- Lies behind a speaker's perforated front and keeps dust, insects and most spray off the drivers while sound passes.
- Datum: centre of the grille's inner face.
- Grille: arched across its width to a radius of about 800 mm, straight along its length. Its 3 mm holes fill a field 149 x 233 mm.
- Room inside the grille's skirt: 167 x 247 mm at the middle of the sides, 161 x 241 mm near the corners, corner radius 14 mm.
- It must not flap or buzz against the metal.
- Rain, sun, -20 to +40 C.
- 20,000 wanted each year.

Sound has to pass and water should run off, so I take a water-repellent polyester cloth, 0.5 mm thick. It is glued to the metal behind the holes, which stops it flapping.

The sheet measures 160 x 236 mm. It covers the field of holes with about 5 mm to spare at each side and 1.5 mm at each end, so it must be laid squarely. Corners of 10 mm radius keep it inside the skirt's rounded corners.

The grille curves in one direction only. A flat piece therefore bends to it without folds, and needs no forming. A steel-rule die cuts the outline.

CAD program (CadQuery, mm):

```python
"""Grille cloth.

The origin is the centre of the grille's outer face, 0.8 mm in front of the brief's datum; +Z points into the speaker.
"""

import cadquery as cq

CROWN_R = 800
BAFFLE_Z = 13
GRILLE_T = 0.8
CLOTH_T = 0.5
CLOTH = (160, 236, 10)


def crown(lift):
    """All that lies behind the arched front, lifted by so much."""
    return cq.Workplane("XZ", origin=(0, -200, CROWN_R)).circle(CROWN_R - lift).extrude(-400)


width, height, corner_r = CLOTH

cloth = (
    cq.Workplane("XY")
    .box(width, height, BAFFLE_Z, centered=(True, True, False))
    .edges("|Z")
    .fillet(corner_r)
    .intersect(crown(GRILLE_T))
    .cut(crown(GRILLE_T + CLOTH_T))
)

result = cloth
```
